Please design the packing between a pedestal's head and the side beam that it carries. The head is a flat plate, 430 mm along the beam and 250 across. The beam stands on two flat feet, each 175 mm along the beam and 250 across, centred 195 mm either side of the head's middle. The gap between head and feet is 15 mm. Four M16 studs pass through at (±195, ±100) mm from the middle and clamp the joint. About 8 kN comes down through it, shared by the feet. Nothing needs to pass through the middle. It shouldn't show beyond the head plate. Indoors, dry. Yearly need: 160.

The gap fixes the thickness at 15 mm; what is left to choose is where the metal goes. The feet bear only on the two ends, so the middle can be open. A 250 × 120 mm window takes out 3.5 kg of nearly 12, and the frame around it keeps the packing in one piece, so all four holes line up at once.

The outline is 424 × 234 mm. It stays 3 and 8 mm inside the head's edges, and leaves 8.25 mm of metal between each 17.5 mm stud hole and both outer edges. Each foot still rests on more than 20,000 mm², so 4 kN presses with only 0.2 MPa.

Mild steel S235 plate is ample. The laser cuts outline, window and holes, and paint protects it. Corners have a 10 mm radius.

The model, in build123d:

```python
"""Head shim."""

from build123d import *

CLEAR = {4: 4.5, 5: 5.5, 6: 6.6, 8: 9, 10: 11, 12: 13.5, 16: 17.5, 24: 26}  # clearance holes, ISO 273


def grid(a, b, at=(0, 0)):
    """The corners of a rectangle a by b."""
    return [(at[0] + i * a / 2, at[1] + j * b / 2) for i in (-1, 1) for j in (-1, 1)]


HEAD_R = 10
FOOT_BAR_PITCH = 390
STUD_PITCH = 200
HEAD_STUDS = grid(FOOT_BAR_PITCH, STUD_PITCH)
SHIM_X, SHIM_Y, SHIM_T, SHIM_WINDOW = 424, 234, 15, (250, 120)
DOWN = (Align.CENTER, Align.CENTER, Align.MAX)


def spots(side, at, points):
    """Places on the face that looks toward side ("+x") at that coordinate; points hold the two other coordinates. Their z points out of the face."""
    k = "xyz".index(side[1])
    way = [float(side[0] + "1") * (i == k) for i in range(3)]
    return [Plane((*p[:k], at, *p[k:]), x_dir=(0, 1, 0) if k == 0 else (1, 0, 0), z_dir=way).location for p in points]


def drill(places, d, depth):
    with Locations(*places):
        Cylinder(d / 2, depth, align=DOWN, mode=Mode.SUBTRACT)


with BuildPart() as shim:
    with BuildSketch():
        RectangleRounded(SHIM_X, SHIM_Y, HEAD_R)
        RectangleRounded(*SHIM_WINDOW, HEAD_R, mode=Mode.SUBTRACT)
    extrude(amount=SHIM_T)
    drill(spots("+z", SHIM_T, HEAD_STUDS), CLEAR[16], SHIM_T)

result = shim.part
```
